Along the inner edge of a sliding work deck, feet and dropped apples must be kept from going over into the machine. This part is the barrier.

- Datum: the deck's front inner corner, on its top face. The deck is 3 mm S355 sheet, and its inner edge runs straight for 1,165 mm.
- The deck slides 600 mm outward, and the barrier goes with it.
- On the way it passes under a fixed rail whose underside is 240 mm above the deck, and ahead of a fixed upright whose front face is 1,195 mm from the datum. Keep 25 mm from both.
- With the deck drawn in, a fixed floor edge lies 30 mm inboard of it, from 340 to 1,140 mm from the datum. Ahead of that there is no floor.
- Nobody stands on it or leans on it.
- Outdoors, wet and muddy.
- 80 a year, for decks of both hands.

A flat plate standing on the deck's edge does this job without a fold. I cut it by laser from the same 3 mm S355 sheet as the deck, so that it nests with the deck and welds to it in equal thickness. Being flat, one part serves both hands.

It is 1,160 mm long, which leaves 35 mm to the upright. Over its whole length it stands 170 mm high, above a boot's toe, and passes 70 mm under the rail. A 45 mm lip over the front 340 mm, where there is no floor inboard, would still stop a rolling apple, but not a foot.

The exposed upper corners are rounded by 25 mm. The plate has no windows. Two of them, 90 x 100 and 245 x 100 mm and 25 mm above the deck, would take out some steel, but a bouncing apple could pass through them, and a boot's toe through the long one. Closed and at full height, the plate weighs 4.6 kg, about 1.8 kg more than with the lip and the windows.

The part in build123d (millimetres):

```python
"""Kick plate, drawn lying flat: x runs to the rear, y is the height, and the datum lies at (430, 870)."""

from build123d import *

DECK_Z = 870
DECK_T = 3
DECK_X = (430, 1720)
KICK_REAR, KICK_TOP = 1590, 1040


def outline(*corners, plane=Plane.XY):
    """A closed sketch through (x, y) or (x, y, corner radius)."""
    with BuildSketch(plane, mode=Mode.PRIVATE) as sketch:
        Polygon(*[c[:2] for c in corners], align=None)
        for x, y, radius in (c for c in corners if len(c) > 2):
            fillet(sketch.vertices().sort_by_distance((x, y))[0], radius)
    return sketch.sketch


with BuildPart() as plate:  # closed and of one height, so that no foot goes through or over it
    extrude(outline((DECK_X[0], DECK_Z), (KICK_REAR, DECK_Z), (KICK_REAR, KICK_TOP, 25), (DECK_X[0], KICK_TOP, 25)), DECK_T)

result = plate.part
```
